Inside a refrigerated centrifuge, an upper deck on four posts carries the cold chamber and takes the lid's loads. Positions are (x, y) in mm from the rotor's axis, y to the rear.

- Posts, 20 mm across with M8 threads: (±165, −150), (±85, 172).
- A steel burst guard, 346 mm inside and 355.5 outside, stands on top round the axis, with the foamed bowl in it.
- The motor's 116 mm flange is lifted out through the middle.
- Lid lock: a foot with 6.6 mm holes at x −105, 35 and 105, y −222, screwed from above. The lid pulls it up with 720 N at x 126.5 or −126.5, y −184.
- Two hinge stays with tabs 35 x 4.76 mm at (±113.5, 211.4), up to 400 N down on the left one.
- A 6 mm probe stem at (0, −112).
- A 6 mm gas-spring rod passes at x −162, y 114 to 127.
- Humid air; 600 a year.

Guard, lock and hinges must keep their places relative to each other, so one plate holds them all: 6.35 mm S235, laser-cut, drilled and tapped. Guard and stays are welded on, and the whole is powder-coated.

The lock's pull acts 38 mm behind its screws. If only half the plate's width carries it, the bending stress at the screws is 720 x 38 / 1,135 = 24 MPa. The thickness also gives the lock's M6 screws a full thread, so no nuts are needed.

The front part is 362 mm wide, which leaves 3 mm outside the guard at its sides. Behind, the plate narrows to 302 mm and passes the spring's rod with 8 mm to spare.

The middle hole is 120 mm, 2 mm clear of the motor's flange all round. Two slots of 35.25 x 5 mm place the stays for welding. The posts' screws get 9 mm holes, and the probe's stem a 14 mm one.

CAD program (FreeCAD, mm):

```python
"""Main plate."""

import FreeCAD as App
import Part
from FreeCAD import Vector

PLATE = 4.76
HEAVY = 6.35
CLEAR = {3: 3.4, 4: 4.5, 5: 5.5, 6: 6.6, 8: 9}
MOTOR_HOLE_D = 120
PROBE_AT = (0, -112)
POSTS = [(-165, -150), (165, -150), (-85, 172), (85, 172)]
MAIN_FRONT = -232
HINGE_Y = 209
HINGE_X = 113.5
STAY_REAR = HINGE_Y + PLATE
STAY_TAB = 35
LOCK_SCREWS = [(x, MAIN_FRONT + 10) for x in (-105, 35, 105)]


# Right-hand corners: x, y and corner radius
half = [(181, MAIN_FRONT, 8), (181, 58, 20), (151, 105, 20), (151, STAY_REAR + 8, 5)]
points = [Vector(x, y, 0) for x, y, r in half]
points += [Vector(-x, y, 0) for x, y, r in half[::-1]]
plate = Part.Face(Part.makePolygon(points + points[:1])).extrude(Vector(0, 0, HEAVY))

# Round the upright edges, a left and right pair at a time
for x, y, r in half:
    corners = [
        e for e in plate.Edges
        if abs(abs(e.CenterOfMass.x) - x) < 0.01 and abs(e.CenterOfMass.y - y) < 0.01
    ]
    plate = plate.makeFillet(r, corners)

cuts = [Part.makeCylinder(MOTOR_HOLE_D / 2, HEAVY)]

# Slots for the stay tabs
slot_x, slot_y = STAY_TAB + 0.25, PLATE + 0.25
for x in (-HINGE_X, HINGE_X):
    corner = Vector(x - slot_x / 2, STAY_REAR - PLATE / 2 - slot_y / 2, 0)
    cuts.append(Part.makeBox(slot_x, slot_y, HEAVY, corner))

for places, d in ((POSTS, CLEAR[8]), (LOCK_SCREWS, 6), ([PROBE_AT], 14)):
    for x, y in places:
        cuts.append(Part.makeCylinder(d / 2, HEAVY, Vector(x, y, 0)))

result = plate.cut(cuts)
Part.show(result)
```
